The copper coils of a 520 V spindle motor must be insulated from the 24 slots of its steel core, at winding temperatures up to 155 °C. Each slot is 6 mm wide with parallel sides and runs from 39.2 to 51.5 mm off the axis, where it ends in a full round; toward the axis it narrows to a 2.8 mm mouth between two steel lips, and coils go in from there. A U-shaped wedge of 0.5 mm aramid paper, as long as the liner, then closes the slot, with its sides reaching 3 mm deep inside the liner. The core is 160 mm long, the coils start to turn over 4 mm beyond each end, and space for copper is short. That makes 7,200 slots a year.

Heat rules out ordinary polyester film, so the liner is aramid paper. It is cut as a strip and folded into a U that follows both sides and the round bottom. The side toward the axis stays open for the coils. The liner leaves the steel lips there bare, so the coils are insulated only once the wedge is in.

Thickness is a trade between insulation and copper. At 0.25 mm, the strip is about 27.6 mm wide when flat and takes 6.9 of the slot's 70 mm², a tenth. Doubling it would cost another tenth.

The liner is 166 mm long and stands out 3 mm at each end. The sharp edge of the core is the likeliest place for a coil to short, and the overhang keeps wire off it. It ends 1 mm before the coils turn, so the bend does not tear the paper.

The model, in OpenSCAD:

```openscad
// Slot liner.

$fn = 96;

STACK_L = 160;
SLOT_W = 6;
SLOT_FROM = 39.2;
SLOT_TO = 51.5;
LINER_T = 0.25;
LINER_OUT = 3;

eps = 0.01;

// A slot along +x with a round bottom, less `inset` at its flanks and bottom.
module stator_slot(inset = 0, start = SLOT_FROM) {
    centre = SLOT_TO - SLOT_W / 2;
    translate([centre, 0])
        circle(SLOT_W / 2 - inset);
    translate([start, -SLOT_W / 2 + inset])
        square([centre - start, SLOT_W - 2 * inset]);
}

rotate([-90, 0, 0])
    linear_extrude(STACK_L + 2 * LINER_OUT)
        difference() {
            stator_slot();
            stator_slot(LINER_T, SLOT_FROM - eps);
        }
```
